Behind the circuit board of a keystone jack, this housing guides eight wires onto their blades and latches the jack in its panel. In mm, x runs rearward from the jack's face, y from the middle, z up. The blades, 2.6 x 0.3 with tips at x 25.2, stand at y ±2.1 and ±4.75, z ±5.35, turned 45 degrees; the two at positive y, negative z lean the other way. They are pressed in from behind. Wires up to 1.5 thick run along z and seat at x 22.0. The zinc body ends at x 16.0, open 12.8 wide from z -7.2 to 7.35 and 14.75 wide from z -2.35 to 2.35, with side slots at x 12.7 to 14.2, 4.6 high, 7.3 from the middle. The board's rear is at x 13.6. The panel's upper edge lies at z 11.4 to 11.6, x 8.3 to 10.0. A wiring cap, which must fit one way up only, pushes with up to 160 N. V-0; 1,000,000 a year.

A latch, snap arms and insulation in one piece call for a tough plastic, so I mould it in white PC V0, shaped to leave the mould without slides.

Two rows of towers reach x 25.5. Their wire slots are 1.5 wide below 0.3 lead-ins and narrow slightly to the foot, with at least 1.15 of wall between them. Slanted slits cut into these walls, take the blades from behind and back their tines. A key slot 0.7 wide in the lower row admits the cap one way up only.

Skirts meet the body's end at x 16.0 and take the push. Two side arms, 1.0 thick, snap into the body's slots. They bend about 0.4 over 4.45, a strain of 3 x 1.0 x 0.4 / (2 x 4.45²) = 3%, acceptable once.

The latch is 10 wide and runs forward over the body. Its top is at z 11.75, so the panel keeps it bent by 0.15 to 0.35 and the jack doesn't rattle. A tooth 0.7 high catches in front of the panel's edge. An opening 4.4 wide softens the root.

The model, in CadQuery:

```python
"""IDC block."""

from math import copysign, radians, tan
import cadquery as cq

DRAFT = 0.5
GAP = 0.05
SIDES = (1, -1)
NOSE_W = 14.5
BODY_END = 16.0
PANEL_X = (8.3, 10.0)  # from the latch's tooth to the body's stops behind the panel, for panels to 1.6
SLOT_X, SLOT_H = (12.7, 14.2), 4.6
ROOM_W, ROOM_Z = 12.8, (-7.2, 7.35)  # room for the board
BOARD_X = (12.0, 13.6)
TAIL_OUT = 0.5
TAIL_END = BOARD_X[1] + TAIL_OUT
IDC_Y, IDC_Z = (2.1, 4.75), 5.35
IDCS = [(1, IDC_Y[1], 1, -45), (2, IDC_Y[0], 1, -45), (3, -IDC_Y[0], -1, -45), (4, IDC_Y[0], -1, 45),
        (5, IDC_Y[1], -1, 45), (6, -IDC_Y[1], -1, -45), (7, -IDC_Y[0], 1, -45), (8, -IDC_Y[1], 1, -45)]
WIRE_Y = [s * y for y in IDC_Y for s in SIDES]
IDC_T = 0.3
IDC_W = 2.6
BLOCK_W, BASE_X, BLOCK_TOP = 14.2, (18.6, 19.8), 8.4
TOWER_Z, TOWER_END = (3.4, 7.3), 25.5
WIRE_SLOT_W, WIRE_SLOT_X, ANVIL_W, ANVIL_END, ANVIL_TOP = 1.5, 22.0, 1.2, 21.6, 8.2  # for cores of up to 1.5 over the insulation
LEAD_IN, CHART_SIZE, CHART_DEPTH = 0.3, (12.0, 5.0), 0.1
KEY_W, KEY_X, KEY_Z = 0.7, 22.8, -5.2  # narrow enough to leave walls that fill
ARM_T, ARM_H, ARM_BARB, ARM_SLIT, SKIRT_H, TROUGH_R = 1.0, 4.5, 0.5, 0.4, 10.8, 0.8
POCKET_Y, POCKET_Z, POCKET_END = (0.9, 5.95), (4.2, 6.5), 20.4  # round the IDCs
LATCH_W, LATCH_TIP, LATCH_TOP, LATCH_TOOTH, LATCH_T = 10.0, (5.6, 10.6), 11.75, 0.7, 1.25  # the panel holds it 0.35 down
LATCH_KNEE, LATCH_EYE_W, LATCH_EYE_X = (17.3, 10.75), 4.4, 11.0
WING_W = 16.6


def across(size):
    return -size / 2, size / 2


def grown(span, by):
    return span[0] - by, span[1] + by


def side(s, span):
    """A span on the plus side (s = 1) or mirrored (s = -1)."""
    return s * span[0], s * span[1]


def block(x, y, z, draft=0):
    """A boss or pocket between limits. With draft it narrows from the first to the second limit of x."""
    plane = cq.Plane((x[0], sum(y) / 2, sum(z) / 2), (0, 1, 0), (copysign(1, x[1] - x[0]), 0, 0))
    return cq.Workplane(plane).rect(abs(y[1] - y[0]), abs(z[1] - z[0])).extrude(abs(x[1] - x[0]), taper=draft)


def latch_arm():
    """The panel latch: its root, the arm, the tooth and its ramp."""
    crook = (BODY_END + 0.25, LATCH_KNEE[1] - LATCH_T)
    tooth = LATCH_TOP + LATCH_TOOTH
    return (
        cq.Workplane("XZ")
        .polyline([LATCH_TIP, crook, (crook[0] + 0.5, BLOCK_TOP), (BASE_X[0], BLOCK_TOP), LATCH_KNEE, (PANEL_X[0], LATCH_TOP),
                   (PANEL_X[0], tooth), (PANEL_X[0] - 0.3, tooth), (LATCH_TIP[0], LATCH_TIP[1] + 0.7)])
        .close()
        .extrude(LATCH_W / 2, both=True)
        .edges(cq.selectors.NearestToPointSelector((LATCH_KNEE[0], 0, LATCH_KNEE[1]))).fillet(1.4)
        .edges(cq.selectors.NearestToPointSelector((crook[0], 0, crook[1]))).fillet(0.5)
        .edges("|Y and <X").fillet(0.35)
    )


half, inside, arm, catch = BLOCK_W / 2, ROOM_W / 2 - 0.12, NOSE_W / 2, SLOT_X[1] - GAP

eye_length = BASE_X[0] - LATCH_EYE_X
eye_end = LATCH_EYE_W / 2 - eye_length * tan(radians(2 * DRAFT))
eye = (
    cq.Workplane("XY", origin=(BASE_X[0], 0, BLOCK_TOP))
    .polyline([(0, -LATCH_EYE_W / 2), (0, LATCH_EYE_W / 2), (-eye_length, eye_end), (-eye_length, -eye_end)])
    .close()
    .extrude(5)
    .edges("|Z and <X").fillet(LATCH_EYE_W / 2 - 0.2)
)
idc_block = latch_arm().intersect(block((BASE_X[0], 0), across(LATCH_W), (0, 20), DRAFT)).cut(eye)

for s in SIDES:
    # a row of towers
    row = block((BASE_X[0], TOWER_END), across(BLOCK_W), side(s, TOWER_Z), DRAFT).edges("not <X").fillet(0.3)
    for y in WIRE_Y:
        row = (
            row
            .cut(block((TOWER_END, WIRE_SLOT_X), grown((y, y), WIRE_SLOT_W / 2), side(s, (0, BLOCK_TOP)), DRAFT))
            .cut(block((TOWER_END, TOWER_END - LEAD_IN), grown((y, y), WIRE_SLOT_W / 2 + LEAD_IN), side(s, (0, BLOCK_TOP)), 45))
            .union(block((BASE_X[0], ANVIL_END), grown((y, y), ANVIL_W / 2), side(s, (POCKET_Z[1], ANVIL_TOP)), DRAFT))
        )
    idc_block = idc_block.union(row)
idc_block = idc_block.union(block((BASE_X[0], BASE_X[1] + TROUGH_R), across(BLOCK_W), across(2 * TOWER_Z[0] + 1), DRAFT))

# the trough between the rows
trough = block((BASE_X[1], TOWER_END), across(BLOCK_W), across(2 * TOWER_Z[0])).edges("|Y").fillet(TROUGH_R)
# field for the wiring chart
chart = block((BASE_X[1], BASE_X[1] - CHART_DEPTH), across(CHART_SIZE[0]), across(CHART_SIZE[1])).edges("|X").fillet(0.5)
key = block((TOWER_END, KEY_X), across(KEY_W), (KEY_Z, 0), DRAFT)
idc_block = idc_block.cut(trough).cut(chart).cut(key)

# snap arms
arm_points = [(BASE_X[1], arm - GAP), (catch, arm), (catch, arm + ARM_BARB), (catch - 0.4, arm + ARM_BARB),
              (SLOT_X[0] + GAP, arm - GAP), (SLOT_X[0] + GAP, arm - ARM_T), (BASE_X[1], arm - ARM_T - 0.1)]
for t in SIDES:
    snap_arm = (
        cq.Workplane("XY")
        .polyline([(x, t * y) for x, y in arm_points])
        .close()
        .extrude(SLOT_H, both=True)
        .intersect(block((BASE_X[1], 0), across(WING_W), across(ARM_H), DRAFT))
    )
    idc_block = idc_block.union(snap_arm)

idc_block = idc_block.union(block((BASE_X[0], BODY_END), across(LATCH_W + 0.4), (POCKET_Z[1], BLOCK_TOP)))
for s, room in zip(SIDES, ROOM_Z[::-1]):
    guide = block((BASE_X[0], TAIL_END + 0.5), across(2 * inside), side(s, (POCKET_Z[0] - 1.15, POCKET_Z[0])), DRAFT)  # guides in the body
    post = block((BASE_X[0], BOARD_X[1] + GAP), across(1.2), (s * (POCKET_Z[0] - 0.5), room - s * 0.02), DRAFT)  # posts behind the board
    tails = block((BOARD_X[1], TAIL_END + 0.5), across(2), side(s, (0, IDC_Z - 0.4)))  # clear of the solder tails
    idc_block = idc_block.union(guide).union(post).cut(tails)
    for t in SIDES:
        skirt = block((BASE_X[0], BODY_END), side(t, (half - 1, half)), side(s, (ARM_H / 2 + ARM_SLIT, SKIRT_H / 2)))
        pocket = block((BASE_X[0], POCKET_END), side(t, POCKET_Y), side(s, POCKET_Z), DRAFT)
        idc_block = idc_block.union(skirt).cut(pocket)

for _, y, row, slant in IDCS:  # a slit for each IDC
    z = row * IDC_Z
    slit = block((TOWER_END, POCKET_END), grown((y, y), (IDC_W + 0.2) / 2), grown((z, z), (IDC_T + 0.25) / 2), DRAFT)
    idc_block = idc_block.cut(slit.rotate((0, y, z), (1, y, z), slant))

result = idc_block
```
